This panel closes the front of a plasma cleaner, a frame opening 540 mm wide and 500 high; it lies flush on 20 mm wide ledges inside the left and right edges, 1.5 mm behind the frame's face, and shows no fixings there. From the opening's middle, right and up, it lets through a chamber flange 266 mm square with 6 mm corners at (-115, 82), which is shifted up to 2 mm each way at assembly; a generator recess of 373 × 110 mm with 9 mm corners at (0, -165), whose collar is welded on behind; a touch panel of 188 × 120 mm at (145, 150), with M3 screws ±60 mm across and ±67 mm up from its middle; a 22 mm push button at (145, 30); and flowmeters of 26 × 103 mm at (85, -6.5) and (205, -6.5), whose brackets sit behind. Users press on it daily; 100 a year.

One sheet has to let six units through and still look plain. I laser cut it from 1.5 mm steel DC01, which comes flush on the ledges and takes welded studs on its back, so no screw shows along the edges. It measures 538 × 498 mm, 1 mm clear of the frame all round.

The ledges support the sides. The top and bottom edges span 500 mm between them, so these two are folded back by 12 mm to stiffen them against the users' hands.

The chamber's opening is 271 mm square with 8.5 mm corners: 2.5 mm more than the flange on every side, so the chamber can be set to its door without touching the panel. This leaves a strip only 18.5 mm wide at the left, but the ledge backs it.

The touch panel and flowmeters have 0.3 mm of play all round, and the button's hole is 22.3 mm. The generator's opening matches its collar exactly, so the recess has no step.

CAD program (CadQuery, mm):

```python
"""Front panel."""

import cadquery as cq

BOTH = (-1, 1)
M2, M3, M4, M5, M6 = 2, 3, 4, 5, 6
CLEAR = {M2: 2.4, M3: 3.4, M4: 4.5, M5: 5.5, M6: 6.6}
PANEL_PLAY = 0.3
WIDTH = 600
HEIGHT = 560
FOOT_H = 20
TUBE = 30
MID_Z = FOOT_H + HEIGHT / 2
OPEN_W = WIDTH - 2 * TUBE
OPEN_H = HEIGHT - 2 * TUBE
SHEET, PANEL_GAP = 1.5, 1
PANEL_LIP = 12
CHAMBER_X, CHAMBER_Z = -115, 382
FLANGE = 266
FLANGE_R = 6
LEVELLER_KEY = 10
SETTING = (LEVELLER_KEY - M5) / 2  # the opening's room on each side of the chamber's flange, equal to the play of the chamber's M5 screws in their 10 mm bores
CONSOLE_X = 145
SCREEN_Z = 450
SCREEN = (188, 120)
SCREEN_SCREWS = (120, 134)
BUTTON_Z = 330
BUTTON_HOLE = 22
METER_X = [CONSOLE_X + 60 * s for s in BOTH]
METER_Z = 255
METER_W, METER_H, METER_FOOT = 26, 103, -13
BAY = (373, 110)
BAY_R = 9
BAY_Z = 135


def corners(w, h, middle=(0, 0)):
    return [(middle[0] + i * w / 2, middle[1] + j * h / 2) for i in BOTH for j in BOTH]


def rounded(w, h, r):
    return cq.Sketch().rect(w, h).vertices().fillet(r)


def panel(opening_w, opening_h):
    """A panel for that opening in the frame: its face on z = 0, its upper and lower edges folded back."""
    w, h = opening_w - 2 * PANEL_GAP, opening_h - 2 * PANEL_GAP
    inside = (
        cq.Workplane("XY", origin=(0, 0, -PANEL_LIP))
        .box(w, h - 2 * SHEET, PANEL_LIP - SHEET, centered=(True, True, False))
        .edges("|X and >Z")
        .fillet(SHEET)
    )
    return (
        cq.Workplane("XY", origin=(0, 0, -PANEL_LIP))
        .box(w, h, PANEL_LIP, centered=(True, True, False))
        .edges("|X and >Z")
        .fillet(2 * SHEET)
        .cut(inside)
    )


def make_front_panel():
    sheet = cq.Workplane("XY", origin=(0, -MID_Z, 0))  # the product's x and z
    return (
        panel(OPEN_W, OPEN_H)
        .copyWorkplane(sheet)
        .pushPoints([(CHAMBER_X, CHAMBER_Z)])
        .placeSketch(rounded(FLANGE + 2 * SETTING, FLANGE + 2 * SETTING, FLANGE_R + SETTING))
        .cutThruAll()
        .copyWorkplane(sheet)
        .pushPoints([(0, BAY_Z)])
        .placeSketch(rounded(*BAY, BAY_R))
        .cutThruAll()
        .copyWorkplane(sheet)
        .pushPoints([(CONSOLE_X, SCREEN_Z)])
        .rect(SCREEN[0] + 2 * PANEL_PLAY, SCREEN[1] + 2 * PANEL_PLAY)
        .cutThruAll()
        .copyWorkplane(sheet)
        .pushPoints(corners(*SCREEN_SCREWS, (CONSOLE_X, SCREEN_Z)))
        .circle(CLEAR[M3] / 2)
        .cutThruAll()
        .copyWorkplane(sheet)
        .pushPoints([(CONSOLE_X, BUTTON_Z)])
        .circle((BUTTON_HOLE + PANEL_PLAY) / 2)
        .cutThruAll()
        .copyWorkplane(sheet)
        .pushPoints([(x, METER_Z + METER_FOOT + METER_H / 2) for x in METER_X])
        .rect(METER_W + 2 * PANEL_PLAY, METER_H + 2 * PANEL_PLAY)
        .cutThruAll()
    )


result = make_front_panel()
```
